Design the bottom and bow wall of a welded aluminium hull that forms the dry bay of a river boat. Measure x aft from the hull's front and z up from its inside floor. Flat side plates stand 990.5 apart, with skids that reach 22 below the floor. The deck's underside is at z 348. Ring frames stand on the floor at x 690 and 1358, and cross beams between them, so the floor is flat there. A stern plate narrows from full width at x 1392 to 130 either side of the centre line at x 1930. Water enters between the boat's bows and has to pass beneath the hull at about 1 m/s. While the boat is unloaded, the stern bottom lies up to 0.29 m under water. 60 a year are needed.

A single sheet avoids seams across the wettest part of the hull. I cut it by laser from 2.28 mm 5052, which bends and welds well, and give it four bends. From the deck the bow wall drops straight. It then slopes back, through bends of 51 and 33 degrees, to lead the water under. A bend of about 5 degrees starts the flat floor. Behind the last frame a bend of 4 degrees lifts the stern run by 40 mm, so the water closes in behind. The blank fills the full 990.5 between the side plates and then tapers with the stern plate, 2 to 3 mm beyond its face as a ledge for the weld. The stern panel has the longest span without a beam. Taken as a clamped square of 570 mm under 2.8 kPa, it sees 0.31 × 0.0028 × 570²/2.28² = 54 MPa, against about 80 for welded 5052.

The part in CadQuery (millimetres):

```python
"""Hull bottom.

Here x starts 900 ahead of the hull's front, and z at the foot of the skids, 22.28 below the inside floor.
"""

import math
import cadquery as cq

SIDES = (-1, 1)
HALF_GAP = 500
SHEET = 2.28
PLATE = 4.76
INNER = HALF_GAP - PLATE  # inboard face of a side plate
HULL_BOTTOM, DECK, HULL_BOW, RUN_X, QUARTER_X, TRANSOM, TRANSOM_Y, RUN_RISE = 20, 373, 900, 2264, 2292, 2830, 130, 40
FLOOR, MID_BEND, WELD_LIP = HULL_BOTTOM + SHEET, 3 + SHEET / 2, 4
BOTTOM_LINE = [(HULL_BOW, DECK - SHEET), (HULL_BOW, 260, MID_BEND), (1150, 60, MID_BEND), (1560, FLOOR - SHEET / 2, MID_BEND), (RUN_X, FLOOR - SHEET / 2, MID_BEND), (TRANSOM + WELD_LIP, FLOOR - SHEET / 2 + RUN_RISE)]
HULL_PLAN = [(x, s * y) for s in SIDES for x, y in [(HULL_BOW - WELD_LIP, INNER), (QUARTER_X + WELD_LIP, INNER), (TRANSOM + WELD_LIP + 1, TRANSOM_Y + 2)][::-s]]


def path(corners, inset=0.0):
    """The ends and bends of an open line through corners (u, v, radius) that turns left, moved to its left by inset."""
    points = [cq.Vector(c[0], c[1]) for c in corners]
    ways = [(b - a).normalized() for a, b in zip(points, points[1:])]
    stops = []
    for corner, point, before, after in zip(corners, points, ways[:1] + ways, ways + ways[-1:]):
        half_turn = before.getAngle(after) / 2
        left = cq.Vector(0, 0, 1).cross(before + after).normalized()
        apex = point + left * (inset / math.cos(half_turn))
        if len(corner) > 2:
            radius = corner[2] - inset
            lead = radius * math.tan(half_turn)
            crown = apex + left * (radius / math.cos(half_turn) - radius)
            stop = [apex - before * lead, crown, apex + after * lead]
        else:
            stop = [apex]
        stops.append([(p.x, p.y) for p in stop])
    return stops


def strip(line, thickness):
    """The section of a sheet that is bent along a line, in the side view."""
    a, b = path(line, thickness / 2), path(line, -thickness / 2)
    section = cq.Workplane("XZ").moveTo(*a[0][0])
    for stop in a[1:] + [s[::-1] for s in b[::-1]]:
        section = section.lineTo(*stop[0])
        if len(stop) == 3:
            section = section.threePointArc(stop[1], stop[2])
    return section.close()


plan = cq.Workplane("XY").polyline(HULL_PLAN).close().extrude(DECK)

result = strip(BOTTOM_LINE, SHEET).extrude(INNER, both=True).intersect(plan)
```
